Each arm of a transport drone ends in an aluminium clamp whose open outer end must be shut against rain and must also carry a navigation lamp. The clamp's end face is the datum: its bore is 40.1 mm and 11 mm deep, and an M3 screw comes in from each side, 6 mm inside the face. The lamp is a round board, 33 mm across and 1.6 mm thick, with two screws 25 mm apart, fed by two thin leads from inside the clamp; its light leaves outward through a clear lens of 24 mm diameter. The part sits at the aircraft's outermost corner, in sun and rain, and takes knocks when the aircraft is carried. The yearly need is 1,200.

ASA keeps its colour and toughness in sunlight, and moulding makes cap, spigot and screw posts at once.

A 10 mm spigot, 39.9 mm across at its root, enters the clamp with 0.1 mm a side. A hole across it, 6 mm behind the shoulder, receives both side screws, so the cap cannot turn or fall out. Outside, the cap is 43 mm across at the shoulder, 20 mm long and rounded at the front edge by 3 mm. This covers the mouth of the clamp's bore and makes the side wall 3.3 mm thick at the shoulder, against 2.5 mm in front and 1.8 mm in the spigot. At 45 mm across, this wall would be 4.3 mm thick and apt to sink or hold voids as it cools.

The inside opens from 36 to 36.6 mm toward the clamp, so the core draws out, and the 33 mm board passes in from behind. Two posts hold it 8 mm outside the datum. The front wall is 2.5 mm thick. It has a recess 1.2 mm deep for the lens and an 18 mm window behind it, which leaves a ledge for the glue.

Two ears hang below to 39 mm from the axis. Nothing is fixed to them on this aircraft. They are cored out to keep their walls thin.

The part in CadQuery (millimetres):

```python
"""End cap. The clamp's end face is z = 0; z points outward, and +x points down on the aircraft."""

from math import radians, tan
import cadquery as cq

TUBE_SEAT = 40.1
TUBE_PIN_D = 3.3
BOARD_T = 1.6
POD_CLAMP_X = (-52, 51)
POD_CAP_SCREW_X = 45
CAP_D, CAP_L, CAP_SPIGOT, CAP_ROOM_D, CAP_EAR, LENS_D = 43, 20, 10, 36.6, 39, 24
EAR_W, EAR_PITCH = 9, 12
LAMP_Z = 8
LAMP_SCREW_R = 12.5


def post(at, d, z0, z1, draft=1):
    """A drafted round post, d across at z0 and wider toward z1."""
    way = cq.Vector(0, 0, 1 if z1 > z0 else -1)
    length = abs(z1 - z0)
    return cq.Workplane(obj=cq.Solid.makeCone(d / 2, d / 2 + length * tan(radians(draft)), length, cq.Vector(*at, z0), way))


CAP_WALL, CAP_SPIGOT_D, LENS_RIM = 2.5, TUBE_SEAT - 0.2, 1.2


def ear_pockets():
    x = CAP_EAR - 14
    outline = (
        cq.Sketch()
        .push([(x, -EAR_PITCH / 2), (x, EAR_PITCH / 2)])
        .rect(23.6, EAR_W - 4.4)
        .reset()
        .vertices()
        .fillet(1.8)
        .reset()
        .circle(CAP_ROOM_D / 2 + CAP_WALL, mode="s")
    )
    return cq.Workplane("XY").placeSketch(outline).extrude(CAP_L - 6.2, taper=1)


def end_cap_blank():
    """The lamp cap as it leaves the mould."""
    cap = (
        cq.Workplane("XZ")
        .polyline([
            (0, CAP_L),
            ((CAP_D - 0.7) / 2, CAP_L),
            (CAP_D / 2, 0),
            (CAP_SPIGOT_D / 2, 0),
            ((CAP_SPIGOT_D - 0.2) / 2, -CAP_SPIGOT),
            (0, -CAP_SPIGOT),
        ])
        .close()
        .revolve(360, (0, 0, 0), (0, 1, 0))
        .edges(">Z")
        .fillet(3)
    )
    x = (CAP_EAR + 14) / 2
    ears = (
        cq.Sketch()
        .push([(x, -EAR_PITCH / 2), (x, EAR_PITCH / 2)])
        .rect(CAP_EAR - 14, EAR_W)
        .reset()
        .vertices()
        .fillet(4)
        .reset()
    )
    cap = cap.union(cq.Workplane("XY").placeSketch(ears).extrude(CAP_L - 4, taper=1))
    cap = cap.cut(ear_pockets())
    cap = cap.cut(post((0, 0), CAP_ROOM_D - 0.6, CAP_L - CAP_WALL, -CAP_SPIGOT - 1, 0.6))
    for y in (-LAMP_SCREW_R, LAMP_SCREW_R):
        cap = cap.union(post((0, y), 4.6, LAMP_Z + BOARD_T, CAP_L - 1))
        cap = cap.cut(post((0, y), 1.65, CAP_L - 4, LAMP_Z, 0.5))
    top = cq.Workplane("XY", origin=(0, 0, CAP_L))
    cap = cap.cut(top.circle((LENS_D + 0.3) / 2).extrude(-LENS_RIM))
    return cap.cut(top.circle((LENS_D - 6) / 2).extrude(-CAP_WALL))


pin = (
    cq.Workplane("XZ", origin=(0, 0, POD_CAP_SCREW_X - POD_CLAMP_X[1]))
    .circle(TUBE_PIN_D / 2)
    .extrude(CAP_D, both=True)
)

result = end_cap_blank().cut(pin)
```
